- Right side of a ratchet buckle's handle. It pivots on the spool, carries the drive pawl, and frees or blocks the holding pawl.
- Datum: spool axis and mid-plane, handle shut; y rearward, z up.
- Spool: 26 mm round. Inner face 33.5 mm off the mid-plane here, and 49 mm at the grip.
- Grip: 17 mm across, centred at y 182, z 43; 6 mm rivet.
- Cross pin: 6 mm end at y 62, z 11.
- Drive pawl: 3 mm thick, slides radially at 22°, from 22.5 to 52 mm, plus 9 mm of pull.
- Holding pawl's ear: 4 mm thick, 6° below y, from 22 to 46 mm. Leave it free up to 130° of handle swing; by 170° push it out at least 6 mm, evenly. With the handle shut, allow it under 3 mm.
- 500 N at the grip, shared by two arms.
- Outdoors, with salt and grit. 100,000 a year.

All the jobs lie in one side view, so the arm is a flat profile of 3 mm C45, pierced, trimmed and cranked in a progressive die, then hardened and plated.

The crank takes the arm out by 15.5 mm between y 88 and 153, clear of the holes. In-plane bending is greatest at the 21 mm high waist: 250 N x 94 mm over 220 mm³, about 110 MPa.

Round the 26.6 mm bore the hub has a radius of 21.5 mm, which passes inside the holding pawl's ear. From there a cam rises to 29 mm over 41°. It meets the ear at about 130° of swing and pushes it out steadily. A lobe on the lower edge stands 1.2 mm behind the ear when the handle is shut.

The drive pawl's slot is 3.6 mm high and runs from 22.2 to 61.3 mm, so its ends also limit the pull to about 9 mm.

CAD program (CadQuery, mm):

```python
"""Right arm."""

import cadquery as cq
from math import acos, atan2, cos, degrees, radians, sin, tan

T, BEND_R = 3, 4.5  # strip of frame, arms and drive pawl, and its inside bend radius
PLAY = 0.3  # each side of a pawl in its slot, and of the spool in its holes
SLOT_R = 1
CORNER_R = 1.5
SPOOL_D = 26
BORE_D = SPOOL_D + 2 * PLAY
WALL_TOP = 6
HOLD_ANGLE = -6
HOLD_REAR = 46
DRIVE_ANGLE = 22
DRIVE_TIP = 22.5
DRIVE_REAR = 52
PULL = 9
ARM_IN, GRIP_L = 33.5, 98
CRANK_Y = (88, 153)
HUB_R, HEAD_R, CAM_R = 21.5, 26, 29
CAM_FROM, CAM_TO = 217, 176  # the release cam rises evenly, from the stroke stop to the open handle
WAIST_Z = (14.5, 35.5)
LOBE_GAP, LOBE_DROP, LOBE_W = 1.2, 4, 8
GRIP_AT = (182, 43)
END_R = 11
CROSS_D, CROSS_Y = 10, 62
CROSS_AT = (CROSS_Y, WALL_TOP + CROSS_D / 2)
RIVET_HOLE_D = 6.2


def polar(radius, angle):
    return cq.Vector(radius * cos(radians(angle)), radius * sin(radians(angle)))


def turned(along, across, angle):
    return polar(along, angle) + polar(across, angle + 90)


def heading(vector):
    return degrees(atan2(vector.y, vector.x))


def touch(point, centre, radius, side):
    """Where a line from the point touches a circle; side 1 is counterclockwise of the point."""
    out = point - centre
    return centre + polar(radius, heading(out) + side * degrees(acos(radius / out.Length)))


def near(edges, *points):
    """The edges that lie nearest to the points of the sketch plane."""
    places = [edges.plane.toWorldCoords(p).toTuple() for p in points]
    return edges.newObject([edges.edges(cq.selectors.NearestToPointSelector(p)).val() for p in places])


def arm_outline():
    """The arm from the side, as wide as the grip."""
    grip, nose = cq.Vector(*GRIP_AT), polar(CAM_R - HEAD_R, CAM_TO)
    waist, back = (cq.Vector(CRANK_Y[0], z) for z in WAIST_Z)
    toe, top, crown = touch(waist, grip, END_R, 1), touch(back, grip, END_R, -1), touch(back, nose, HEAD_R, 1)
    cam, hub, behind = polar(CAM_R, CAM_TO), polar(HUB_R, CAM_FROM), HOLD_REAR + LOBE_GAP
    lobe = [
        turned(y, z, HOLD_ANGLE)
        for y, z in (
            ((HUB_R**2 - LOBE_GAP**2) ** 0.5, LOBE_GAP),
            (behind, LOBE_GAP),
            (behind, -LOBE_DROP),
            (behind + LOBE_W, -LOBE_DROP),
        )
    ]
    arm = (
        cq.Workplane("YZ")
        .polyline([top, back, crown])
        .threePointArc(nose + polar(HEAD_R, (heading(crown - nose) + CAM_TO) / 2), cam)
        .threePointArc(polar((CAM_R + HUB_R) / 2, (CAM_TO + CAM_FROM) / 2), hub)  # cam that lifts the holding pawl
        .threePointArc(polar(HUB_R, (CAM_FROM + 360 + heading(lobe[0])) / 2), lobe[0])
        .polyline([*lobe[1:], waist, toe], includeCurrent=True)  # lobe that locks the holding pawl in
        .threePointArc(grip + cq.Vector(END_R, 0), top)
        .close()
        .extrude(GRIP_L)
    )
    arm = near(arm.edges("|X"), *lobe[:2]).fillet(SLOT_R)
    arm = near(arm.edges("|X"), lobe[2]).fillet(CORNER_R)
    arm = near(arm.edges("|X"), cam, hub, lobe[3], waist).fillet(BEND_R)

    bore = cq.Workplane("YZ").circle(BORE_D / 2).extrude(GRIP_L)
    slot = (
        cq.Workplane("YZ")
        .transformed(rotate=(0, 0, DRIVE_ANGLE))
        .center((DRIVE_TIP + DRIVE_REAR + PULL) / 2, -T / 2)
        .rect(DRIVE_REAR + PULL - DRIVE_TIP + 2 * PLAY, T + 2 * PLAY)
        .extrude(GRIP_L)
        .edges("|X")
        .fillet(SLOT_R)
    )
    rivets = cq.Workplane("YZ").pushPoints([GRIP_AT, CROSS_AT]).circle(RIVET_HOLE_D / 2).extrude(GRIP_L)
    return arm.cut(bore).cut(slot).cut(rivets)


inner, outer = ARM_IN + T / 2, (GRIP_L + T) / 2
mitre = T / 2 * tan(atan2(outer - inner, CRANK_Y[1] - CRANK_Y[0]) / 2)
left, right = (
    [
        (inner + side * T / 2, -2 * CAM_R),
        (inner + side * T / 2, CRANK_Y[0] - side * mitre),
        (outer + side * T / 2, CRANK_Y[1] - side * mitre),
        (outer + side * T / 2, GRIP_AT[0] + 2 * END_R),
    ]
    for side in (-1, 1)
)
strip = cq.Workplane("XY", origin=(0, 0, -GRIP_L)).polyline(left + right[::-1]).close().extrude(2 * GRIP_L)
strip = near(strip.edges("|Z"), right[1], left[2]).fillet(BEND_R)
strip = near(strip.edges("|Z"), left[1], right[2]).fillet(BEND_R + T)

result = arm_outline().intersect(strip)
```
